A pneumatic gripper has three of these jaws, sliding radially and carrying the user's fingers. Sizes are with the jaws closed; r is from the gripper's axis, z from the slot's floor.

- Anodised aluminium slot: 17 wide, 9 high, neck 10.4 up to z = 15, mouth at r = 35. Travel 6 outward; the other jaws lie at 120°.
- A T-hook drives it both ways: 10 wide, 3 thick, web 4.6, with a 3 mm groove behind. Its outer face leans inward 36.5° from vertical, in line with r = 16.3 at z = 0. The hook spans z = −1.5 to 6.5 and rises 8.2 to open.
- A plate at z = 15 reaches r = 12.2; no gap may open beside it.
- Finger face at z = 16: two M4, 12 apart, with 6 mm sleeves sunk 2.
- Sensor target: 8 wide, 8 long, from z = 0.7 to its round top at 7.6, with a tongue 6 wide down to z = −0.3 and under it a cam 3.5 long down to z = −2, on an M3 bolt at z = 3.6; adjustable 4.5 inward from r = 35, then locked. Its nut is 4.44 across.
- Loads: 1,200 N vertical, 50 N m about the travel.
- 3,000 a year, interchangeable.

Sliding contact and a hook that may load one jaw alone call for a hard surface: C45, milled from flat bar, hardened, then ground on guide faces, ramp and lips. The foot is 0.07 mm smaller than the slot, so any jaw fits any slot.

The hook's slot follows the 36.5° slope with 0.025 mm of play each side. Its lips are 2.6 mm thick and rise to z = 11.8, past the foot's shoulders, so 5 mm of their height still holds the hook at full opening. The nose is mitred to clear the other two jaws.

Inside r = 13 the top drops to z = 14.8 to pass under the plate. This hood starts at r = 5.6, so at full opening it still reaches under the plate's edge.

The finger threads sit at r = 18 and 30. Below the outer one a U-shaped pocket 13 mm deep takes the target, with M3 locking threads through both flanks. The outer finger thread's drill breaks into this pocket, so screws may enter 8 mm at most.

CAD program (build123d, mm):

```python
"""Jaw. Along x from the gripper's axis, with the slot's floor at z = 0.

Constants named _Z count from the gripper's base, 27 below that floor.
"""

from math import cos, radians, sin, tan
from build123d import *

EDGE, FINE_EDGE = 0.3, 0.15
DRILL_POINT = 140
PITCH = {2.5: 0.45, 3: 0.5, 4: 0.7, 5: 0.8, 6: 1}
JAW_FACE_R = 35
SLOT_Z, FOOT_W, FOOT_H = 27, 17, 9
NECK_W = 10
GUIDE_PLAY = 0.07  # 0.045 after hard anodising; any jaw fits any slot
JAW_TOP_Z, JAW_STEP_R = 43, 13
JAW_STEP_Z, JAW_HOOD_R = 41.8, 5.6  # the hood keeps the neck shut under the centre plate
JAW_NOSE_R, MITRE_GAP = 3.5, 0.2  # the three noses are mitred to clear each other
FINGER_RS, FINGER_M, FINGER_THREAD_L = (18, 30), 4, 8
SLEEVE_D, SLEEVE_L = 6, 2  # seats for the fingers' centring sleeves of 6
WEDGE_ANGLE = 36.5
RAMP_R = 16.3  # where the ramp crosses the slot's floor
HOOK_W, HOOK_T, WEB_W, LIP_T = 10, 3, 4.6, 2.6
HOOK_GAP = 0.025
HOOK_SIDE_GAP = 0.3
LIP_TOP_Z = 38.8
TARGET_Z, BLOCK_W, BLOCK_UNDER, BLOCK_CORNER_R = 30.6, 8, 2.9, 1.5
TONGUE_W, TONGUE_UNDER = 6, 3.9
TONGUE_ROOT_R = 0.8
BLOCK_SINK_L = 3.5
BLOCK_L = 8
TARGET_RANGE, BLOCK_GAP, TONGUE_GAP, END_GAP = 4.5, 0.1, 0.3, 0.5
SCREW_M, SCREW_HOLE_D = 3, 3.4
ADJUSTER_L = 10
INSERT_D = 4.5
INSERT_SEAT_L = 3
LOCK_R = 30.2
SLOPE = tan(radians(WEDGE_ANGLE))
BLOCK_R = JAW_FACE_R - BLOCK_L
POCKET_END_R = BLOCK_R - TARGET_RANGE - END_GAP
ADJUSTER_END_R = JAW_FACE_R - BLOCK_SINK_L - ADJUSTER_L - TARGET_RANGE - END_GAP
ON_FLOOR = (Align.CENTER, Align.CENTER, Align.MIN)
UNDER = (Align.CENTER, Align.CENTER, Align.MAX)


def polar(angle, r, z=0, across=0):
    """The point at r along the direction angle, and across to its left."""
    c, s = cos(radians(angle)), sin(radians(angle))
    return (r * c - across * s, r * s + across * c, z)


def facing(angle, r, z, across=0):
    """A place square to the direction angle: its z points outward, its y up."""
    return Plane(polar(angle, r, z, across), x_dir=polar(angle + 90, 1), z_dir=polar(angle, 1)).location


def ramp(floor_z):
    """The hook's section plane: its y points from the ramp into the jaw, its z up the slope."""
    return Plane((RAMP_R, 0, floor_z), x_dir=(0, -1, 0), z_dir=(-SLOPE, 0, 1))


def mirrored(half):
    """A whole outline from its right half, listed upward."""
    return [*half, *[(-x, y) for x, y in reversed(half)]]


def drill_depth(m, thread_l):
    return round(thread_l + 1.7 * PITCH[m], 1)


def drill_cone(d):
    return d / 2 / tan(radians(DRILL_POINT / 2))


def turned(profile):
    """A solid of revolution about z, from (radius, height) corners."""
    with BuildPart() as part:
        with BuildSketch(Plane.XZ):
            Polygon(*profile, align=None)
        revolve(axis=Axis.Z)
    return part.part


def drilled(d, depth, edge=0):
    """What a drill takes out below z = 0."""
    mouth = [(d / 2 + edge, 0), (d / 2, -edge)] if edge else [(d / 2, 0)]
    return turned([(0, 0), *mouth, (d / 2, -depth), (0, -depth - drill_cone(d))])


def tapped(m, thread_l, depth=None, edge=EDGE):
    """What drill, countersink and tap take out below z = 0."""
    core, depth = m - PITCH[m], depth or drill_depth(m, thread_l)
    return turned([(0, 0), (m / 2 + edge, 0), (m / 2, -edge), (m / 2, -thread_l), (core / 2, -thread_l),
                   (core / 2, -depth), (0, -depth - drill_cone(core))])


def block_outline(gap=0, tongue_gap=0, under=TONGUE_UNDER):
    """The adjusting block's section about its bolt; with gaps, its pocket."""
    with BuildSketch() as sketch:
        Rectangle(BLOCK_W + 2 * gap, BLOCK_UNDER + gap, align=(Align.CENTER, Align.MAX))
        fillet(sketch.vertices().group_by(Axis.Y)[0], BLOCK_CORNER_R + gap)
        with BuildLine():
            crown = CenterArc((0, 0), BLOCK_W / 2 + gap, 0, 180)
            Line(crown @ 1, crown @ 0)
        make_face()
        Rectangle(TONGUE_W + 2 * tongue_gap, under, align=(Align.CENTER, Align.MAX))
        if not gap:
            fillet(sketch.vertices().group_by(Axis.Y)[1], TONGUE_ROOT_R)
    return sketch.sketch


def jaw_plan(side):
    """The jaw from above, with its mitred nose."""
    apex, spread = MITRE_GAP / sin(radians(60)), tan(radians(60))
    with BuildSketch() as sketch:
        Polygon(*mirrored([((JAW_NOSE_R - apex) * spread, JAW_NOSE_R), (side, apex + side / spread), (side, JAW_FACE_R)]), align=None, rotation=-90)
    return sketch.sketch


side, low, high = (FOOT_W - GUIDE_PLAY) / 2, GUIDE_PLAY / 2, FOOT_H - GUIDE_PLAY / 2
top, target = JAW_TOP_Z - SLOT_Z, TARGET_Z - SLOT_Z
with BuildPart() as jaw:
    with BuildSketch(Plane.YZ.offset(JAW_NOSE_R)):
        Polygon(*mirrored([(side - EDGE, low), (side, low + EDGE), (side, high - EDGE), (side - EDGE, high),
                           (NECK_W / 2, high), (NECK_W / 2, top)]), align=None)
    extrude(amount=JAW_FACE_R - JAW_NOSE_R)
    extrude(jaw_plan(FOOT_W), top, mode=Mode.INTERSECT)
    with Locations((0, 0, JAW_STEP_Z - SLOT_Z)):
        Box(2 * JAW_STEP_R, FOOT_W, FOOT_H, align=ON_FLOOR, mode=Mode.SUBTRACT)
    chamfer(jaw.edges().group_by(Axis.Z)[-1], EDGE)

    # Sloping T-slot for the hook; its lips rise past the shoulders and stand out from under the hood
    throat, slot = WEB_W / 2 + HOOK_SIDE_GAP, HOOK_W / 2 + HOOK_SIDE_GAP
    with BuildSketch(ramp(0)):
        Polygon(*mirrored([(FOOT_W, -FOOT_W), (FOOT_W, -HOOK_T - LIP_T), (throat, -HOOK_T - LIP_T),
                           (throat, -HOOK_T - HOOK_GAP), (slot, -HOOK_T - HOOK_GAP), (slot, HOOK_GAP)]), align=None)
    extrude(amount=JAW_FACE_R, both=True, mode=Mode.SUBTRACT)
    with Locations((0, 0, LIP_TOP_Z - SLOT_Z)):
        Box(2 * JAW_HOOD_R, FOOT_W, FOOT_H, align=ON_FLOOR, mode=Mode.SUBTRACT)

    # Finger threads with their sleeve seats
    with Locations(*[(r, 0, top) for r in FINGER_RS]):
        CounterSinkHole(SLEEVE_D / 2, SLEEVE_D / 2 + FINE_EDGE, SLEEVE_L, 90)
        with Locations((0, 0, -SLEEVE_L)):
            add(tapped(FINGER_M, FINGER_THREAD_L - SLEEVE_L, edge=FINE_EDGE), mode=Mode.SUBTRACT)

    # Pocket for the sensor target, seat for its insert, threads for its set screws
    extrude(facing(0, POCKET_END_R, target) * block_outline(BLOCK_GAP, TONGUE_GAP), JAW_FACE_R, mode=Mode.SUBTRACT)
    with Locations(facing(0, POCKET_END_R, target)):
        Cylinder(INSERT_D / 2, INSERT_SEAT_L, align=UNDER, mode=Mode.SUBTRACT)
        add(drilled(SCREW_HOLE_D, POCKET_END_R - ADJUSTER_END_R, (INSERT_D - SCREW_HOLE_D) / 2 + EDGE), mode=Mode.SUBTRACT)
    with Locations((LOCK_R, 0, target)):
        Cylinder(SCREW_M / 2, FOOT_W, rotation=(90, 0, 0), mode=Mode.SUBTRACT)

result = jaw.part
```
